Where a robot's finger swings sideways, its 0.5 mm cords pass a fixed 3.02 mm steel pin, and this roller on the pin leads them round it; they cross at changing slants and have to find their own place along it. Up to three bear on one side with 156 N each and bend by up to 45°, and they should not run round anything under eight cord diameters. The finger's ears stand 8 mm apart and also hold a 1 mm ring magnet and a 0.3 mm shim on the same pin; the joint is greased and unsealed, works indoors, and 300 rollers are needed a year.

Grooves would force each cord onto a track, and here they have to wander. So this is a plain tube without flanges, turned, reamed and parted from phosphor bronze bar, which runs well on a greased steel pin. Tumbling takes off the edges that could cut a cord.

The outside is 4.4 mm, or 8.8 cord diameters, and puts the cord's centre 2.45 mm from the pin's axis. The bore is 3.06 mm, which leaves 0.04 mm of play and a wall of 0.67 mm.

Magnet and shim leave 6.7 mm between the ears. I make the roller 6.4 mm long, so the stack turns freely and the cords have nearly all the width. Three cords at 45° press with 3 x 156 x 0.77 = 360 N, which is 19 MPa on the pin.

The part in build123d (millimetres):

```python
"""Swing barrel."""

from build123d import *

BIG_PIN = 3
CORD_D = 0.5
SWING_ARM = 2.45
IDLER_PLAY = 0.06
BARREL_L = 6.4


def turned(profile):
    """A body of revolution about z, from (radius, z) corners."""
    return Solid.revolve(Face(Wire.make_polygon([(r, 0, z) for r, z in profile])), 360, Axis.Z)


def make_ring(bore, outside, z0, z1):
    return turned([(bore / 2, z0), (outside / 2, z0), (outside / 2, z1), (bore / 2, z1)])


arm = SWING_ARM
length = BARREL_L

result = make_ring(BIG_PIN + IDLER_PLAY, 2 * arm - CORD_D, -length / 2, length / 2)
```
